The front and rear edges of a robot's deck frame each need a member that ties the side rails together and carries the end of the deck sheet. The side rails are 25.4 mm square, run fore and aft at ±190.5 mm from the centreline, and end in M6 threads 16 mm deep on their axes. Three inner rails of the same height butt against the member unfastened. The sheet is 406.4 mm wide and lies flush on all of them. With 136 kg spread over the deck, the strip over this member brings about 60 N. Researchers will want to attach equipment along the deck's edge, so nothing may stand out from its outer face. Twenty a year are required.

The load is slight; what matters is a square corner and a usable edge. A length of 25.4 mm slotted rail gives both: it matches the height of its neighbours, and its outer slot takes slot nuts anywhere between the corner screws. The nuts slide in from an end, though, and can't pass a corner screw's head, and plastic caps are later glued over the ends. So spare nuts for the researchers must go in before the corner screws.

It is sawn to 406.4 mm, the sheet's width, so the side rails butt against its inner face. At each corner, 12.7 mm from the end, an 11 mm counterbore cuts through the lips of the outer slot down to its floor, and a 6.6 mm hole goes on through. An M6 button head then bears on a flat 8 mm below the outer face, and its top stays nearly 5 mm inside. A 30 mm screw reaches 12.7 mm into the side rail's thread. No corner plates are needed.

CAD program (FreeCAD, mm):

```python
"""End rail. Its length runs along z, across the robot, with z = 0 on the centreline; its outer face is toward +x."""

import FreeCAD as App
import Part
from FreeCAD import Vector

SIDES = (1, -1)  # left, right
CLEAR = {2.5: 2.9, 3: 3.4, 4: 4.5, 5: 5.5, 6: 6.6, 8: 9}
RAIL, SLOT, SLOT_LIP, SLOT_WIDE, SLOT_FLOOR, CORE = 25.4, 6.5, 2.2, 14.4, 4.6, 5
DECK_W = 406.4
RAIL_X = (DECK_W - RAIL) / 2


def rail(length):
    """A slotted rail that is one inch square, centred on the origin along z."""
    lip, half = RAIL / 2 - SLOT_LIP, SLOT_WIDE / 2
    side = [(RAIL, SLOT / 2), (lip, SLOT / 2), (lip, half), (half + 2, half), (SLOT_FLOOR, SLOT_FLOOR - 2)]
    bottom = -length / 2

    body = Part.makeBox(RAIL, RAIL, length, Vector(-RAIL / 2, -RAIL / 2, bottom))
    body = body.makeFillet(1.5, [e for e in body.Edges if e.BoundBox.ZLength > length / 2])

    outline = side + [(x, -y) for x, y in side[::-1]]
    points = [Vector(x, y, bottom) for x, y in outline]
    slot = Part.Face(Part.makePolygon(points + points[:1])).extrude(Vector(0, 0, length))

    cutters = [Part.makeCylinder(CORE / 2, length, Vector(0, 0, bottom))]
    for a in (90, 270, 180, 0):
        cutters.append(slot.rotated(Vector(0, 0, 0), Vector(0, 0, 1), a))
    return body.cut(cutters).removeSplitter()


CORNER_SINK_D = 11

result = rail(DECK_W)
for s in SIDES:
    seat = Vector(SLOT_FLOOR, 0, s * RAIL_X)
    result = result.cut(Part.makeCylinder(CLEAR[6] / 2, RAIL, seat, Vector(-1, 0, 0)))
    result = result.cut(Part.makeCylinder(CORNER_SINK_D / 2, RAIL, seat, Vector(1, 0, 0)))
result = result.removeSplitter()

Part.show(result)
```
